Design the seal between a robot joint's housing and its plastic cap. It keeps welding dust and splashed water off the electronics.

The housing is a cylinder of 148 mm with a 140 mm bore, cut off by a plane that slants 15° to its end face. The cap sits parallel to that cut. Three screws pull it down onto fixed stops, which leave a gap of 1.4 mm, so the seal can't be crushed further. Ribs on the cap reach into the bore, out to a diameter of 139.7 mm, and must pass inside the seal.

The cap comes off for service and should take the seal with it. Nothing moves in use. Quantity: 200 a year.

A slanted cut through a cylinder is an ellipse, so a round ring wouldn't follow the rim. The long axis grows by 1/cos 15° = 1.035. The outside is therefore 153.2 × 148 mm, flush with the housing. The opening is 145.8 × 140.8 mm, which leaves 0.4 mm to the bore's edge, so no foam hangs into the mouth where the ribs pass. The sealing band is 3.6 mm wide at its narrowest.

The cap is thin plastic on three screws, and a hard gasket would bow it between them. Soft foam follows the rim at low force. It must be a closed-cell one, such as EPDM sponge: open cells would soak up the splashed water and let it through. I take 2 mm sheet, which the 1.4 mm gap squeezes by 30 %.

The ring is cut flat from self-adhesive sheet and stuck to the cap, so it comes away with it. A flat outline needs no mould.

The part in build123d (millimetres):

```python
"""Cap gasket L."""

from math import cos, radians, tan
from types import SimpleNamespace
from build123d import *

RIM_SLANT = 15
GASKET_T = 2
LAND = 1.5
STANDOFF_LOW = 15
BOARD_T = 1.6
STAR_T = 2
STAR_RISE = 3.8
FRICTION_T = 1.5
CIRCLIP_T = 1.2
GUARD_GAP = 1.2
FLANGE_SPIGOT = 4.5
CARRIER_SUNK = 3.2
CARRIER_L = 10.5
SEAL_DEPTH = 7.3
BEARING_SHOULDER = 1.8
BAND_T = 1.5
O_RING_CORD = 1.5
ENCODER_T = 3


def joint_size(**given):
    """One size of joint module. Its output end lies on z = 0 and its side face looks along +x."""
    j = SimpleNamespace(**given)
    j.neck_d, j.lip_d, j.pilot_d = j.od - 2, j.od - 2 * BAND_T, j.output_d + 2
    j.rim_high = j.side_z + j.neck_d / 2 + 4
    j.rim = Pos(0, 0, j.rim_high - j.od / 2 * tan(radians(RIM_SLANT))) * Rot(0, -RIM_SLANT, 0)
    j.output_z = j.hub - j.flange
    j.link_band = j.lip + j.link_groove + LAND
    j.wave_z = j.output_z + FLANGE_SPIGOT + 1
    j.front_z = j.seat_z + CARRIER_SUNK
    j.shoulder_z = j.front_z + j.bearing[2]
    j.floor_z = j.shoulder_z + BEARING_SHOULDER
    j.seal_z = j.front_z - CARRIER_L + SEAL_DEPTH
    j.carrier_d = j.carrier_pcd + 9
    j.stack_z = j.floor_z + 1 + j.overhang
    j.shield_z = j.stack_z + j.stack + j.overhang + 2
    j.shield_t = j.bearing[2] + 2
    j.deck_z = j.shield_z + j.shield_t
    j.star_z = j.deck_z + STAR_RISE
    j.spring_z = j.star_z - FRICTION_T - j.spring_h
    j.clip_z = j.star_z + STAR_T + FRICTION_T
    j.tail_z = j.clip_z + CIRCLIP_T + ENCODER_T
    j.board_z = j.deck_z + STANDOFF_LOW
    j.ring_z = j.board_z + BOARD_T + 0.5
    j.cap_seat_z = j.deck_z + j.standoff
    j.star_r = j.solenoid_r + 3
    j.guard = Pos(j.star_r + GUARD_GAP, 0, 0)
    j.top_z = j.side_z + j.crown
    j.channel_x = (j.stator_d + j.shield_d) / 4
    j.o_ring = j.reducer_pcd - j.m - 3 - 2 * O_RING_CORD
    return j


LARGE = joint_size(
    tag="L", od=148, side_z=82, side_x=97, flange=18, crown=92, crown_r=12, blend=6,
    lip=6, hub=8, key_m=6, key_pcd=129, key_hole=12.5, key_l=20, key_washer=(11, 1.6), lock_m=3, lock_l=16, link_groove=9,
    frame=32, reducer_d=142, reducer_z=6, seat_z=34, reducer_pcd=132, m=5, reducer_l=40, output_d=110, output_pcd=98, output_l=16, spline_d=84, wave_t=15,
    bearing_name="6005", bearing=(25, 47, 12), nose_d=22, stator_d=115, stack=25, overhang=6.5, stator_rim=2.8, gap_d=87, magnet_bore=72, slots=24,
    shield_d=140, shield_m=5, shield_l=25, channel_d=9, solenoid_r=34, standoff_pcd=90, standoff=55, board_d=102, encoder_d=32,
    seal=(25, 40, 7), carrier_pcd=58, mouth_d=140, guarded=False,
    flats=20, clutch_d=36, spring_t=1, spring_h=1.4,  # slips at 3.8 N m
    lead_d=2.6, ratio=120, rated=280, peak=459, speed=150)
j = LARGE

stretch = 1 / cos(radians(RIM_SLANT))
with BuildPart() as gasket:
    with BuildSketch():
        Ellipse(j.od / 2 * stretch, j.od / 2)
        Ellipse((j.mouth_d / 2 + 0.4) * stretch, j.mouth_d / 2 + 0.4, mode=Mode.SUBTRACT)
    extrude(amount=GASKET_T)

result = gasket.part
```
